The front wall of an oil tank has a round opening, 280 mm in diameter, for wiping it out. One central bolt must close it oil-tight.

Datum: the opening's centre, on the wall's outer face.

- A rubber ring lies on the wall. Its seat for this part is 12 mm out and reaches from 284 to 316 mm in diameter, where a rubber edge surrounds it.
- The ring seals along a bead 300 mm in diameter, which must be pressed evenly. It is nitrile of 50 Shore, 16 mm thick there when free, and must be squeezed to 12 mm, which loads the part far more than the oil does.
- An M16 bolt on the axis draws the part down onto a fixed spacer, 30 mm in diameter, whose face is 50 mm out. A 32 mm washer, faced with nitrile, lies under the bolt's head and seals the hole, which the oil reaches along the bolt.
- The oil pushes outward with less than 160 N.
- Oil inside, coolant splashes outside; the cover is handled bare.
- 200 a year, with no press tools.

With one bolt in the middle and the seal at the rim, a flat disc would bow and press unevenly. A dome is much stiffer at the same thickness, and it can be spun over a simple chuck. I use 3 mm DC01, which forms well.

The spacer stands 38 mm above the seal's seat, so the dome is 38 mm deep inside. Its crown is flat to a radius of 16 mm and gives spacer and washer a full seat round the 17 mm hole. The brim is 316 mm in diameter, to fit inside the rubber edge. It is flat from about 140 mm radius outward, so the bead at 150 mm lies under flat metal. Trimming leaves the brim with sharp edges, which would cut bare hands and the rubber, so both are broken by 0.5 mm. That leaves the brim flat to a radius of 157.5 mm, well past the bead. The cover is then zinc plated with a yellow passivation, since paint would chip where it is handled and bolted.

CAD program (FreeCAD, mm):

```python
"""Cleanout cover. A spun dome with a flat brim, which lies on z = 0: the seal's seat, 12 mm out from the datum. z points out of the tank."""

import math
import FreeCAD as App
import Part
from FreeCAD import Vector

CLEAR = {3: 3.4, 4: 4.5, 5: 5.5, 6: 6.6, 8: 9, 10: 11, 16: 17}
COVER_D = 316
COVER_T = 3
COVER_RISE = 38
COVER_EDGE = 0.5  # broken off the brim's two edges, for bare hands and the rubber
COVER_PROFILE = [(CLEAR[16] / 2, COVER_RISE), (68, COVER_RISE, 250), (128, 12, 15), (136, 0, 8), (COVER_D / 2, 0)]  # inside: radius, height, blend
Z = Vector(0, 0, 1)


def outline(points):
    """A face through points (u, v), or (u, v, corner radius)."""
    corners = [Vector(p[0], p[1], 0) for p in points]
    edges = []
    ends = []
    for before, p, after, point in zip(corners[-1:] + corners, corners, corners[1:] + corners[:1], points):
        start = end = p
        if len(point) > 2:
            radius = point[2]
            back = (before - p).normalize()
            ahead = (after - p).normalize()
            half = back.getAngle(ahead) / 2
            start = p + back * (radius / math.tan(half))
            end = p + ahead * (radius / math.tan(half))
            middle = p + (back + ahead).normalize() * (radius / math.sin(half) - radius)
            edges.append(Part.Arc(start, middle, end).toShape())
        ends.append((start, end))
    for a, b in zip(ends, ends[1:] + ends[:1]):
        edges.append(Part.LineSegment(a[1], b[0]).toShape())
    return Part.Face(Part.Wire(Part.sortEdges(edges)[0]))


def strip(points, t):
    """The section of a sheet, t thick, that lies to the left of the line through points (u, v, radius on that line)."""
    ways = [Vector(b[0] - a[0], b[1] - a[1], 0).normalize() for a, b in zip(points, points[1:])]
    far = []
    for p, before, after in zip(points, ways[:1] + ways, ways + ways[-1:]):
        corner = Vector(p[0], p[1], 0) + Z.cross(before + after) * (t / (1 + before.dot(after)))
        far.append((corner.x, corner.y, *[r - math.copysign(t, before.cross(after).z) for r in p[2:]]))
    return outline([*points, *reversed(far)])


section = strip(COVER_PROFILE, COVER_T).rotated(Vector(0, 0, 0), Vector(1, 0, 0), 90)
cover = section.revolve(Vector(0, 0, 0), Z, 360)
brim_edges = [edge for edge in cover.Edges if edge.BoundBox.XLength > COVER_D - 1]
cover = cover.makeChamfer(COVER_EDGE, brim_edges)

result = cover
Part.show(result)
```
